Two 10 kV cubicles stand side by side, and each phase must be joined from one switch to the other. Design the bar for one phase.

At each end it meets an upright copper contact, 40 mm wide, with an M10 bolt. The bolts are 375 mm apart and level, and both contact faces lie in one plane. As the cubicles are placed by crane, the spacing may be 3 mm out either way. Midway, the bar passes through a window in the cubicles' steel sides, 320 mm high and centred on the bolts' height; keep 120 mm of air to that steel. The phases lie 210 mm apart, face to face.

The bar carries 36.4 A normally. A fault brings 20 kA for 0.3 s, with a first peak of 50 kA. Some condensation is possible. Three phases, 600 bars a year.

The joint is a straight copper bar, 40 x 6 mm and 415 mm long, milled from flat ETP stock. It leaves 140 mm of air above and below in the window.

Each end has a slot, 11 x 16 mm, lengthwise. An M10 bolt can shift 3 mm either way in it, so cubicles slightly out of pitch still bolt up.

At 50 kA, neighbouring bars push each other with 0.2 x 50² / 210 = 2.4 N/mm. As a simple beam across its thin side, the bar sees 2.4 x 375² / 8 / 240 = 176 MPa. Cold-drawn copper bar withstands this if it is at least half-hard, with a proof stress of 200 MPa; soft bar would bend. At a slot, 174 mm2 remain, and the fault warms them by about (20,000 / 174)² x 0.3 / 180 = 22 K.

The ends are fully rounded and the edges deburred, because sharp copper corners concentrate the field at 10 kV. The bar is coated with 0.3 mm of epoxy, but its ends stay bare to make contact.

The part in FreeCAD (millimetres):

```python
"""MV busbar, drawn upright along Z; in the cubicles it lies level."""

import FreeCAD as App
import Part
from FreeCAD import Vector


def about(size, middle=0):
    return middle - size / 2, middle + size / 2


MV_WIDE = 375
CONTACT = 40
CONTACT_T = 6


def pad(size, z=0):
    """Round-ended plate, long along Z, from y = 0 down to -CONTACT_T."""
    radius = size[0] / 2
    low, high = about(size[1] - size[0], z)
    a = Vector(radius, 0, low)
    b = Vector(radius, 0, high)
    c = Vector(-radius, 0, high)
    d = Vector(-radius, 0, low)
    outline = Part.Wire([
        Part.LineSegment(a, b).toShape(),
        Part.Arc(b, Vector(0, 0, high + radius), c).toShape(),
        Part.LineSegment(c, d).toShape(),
        Part.Arc(d, Vector(0, 0, low - radius), a).toShape(),
    ])
    return Part.Face(outline).extrude(Vector(0, -CONTACT_T, 0))


p = pad((CONTACT, MV_WIDE + CONTACT))
p = p.cut([pad((11, 16), z) for z in about(MV_WIDE)])

result = p
Part.show(result)
```
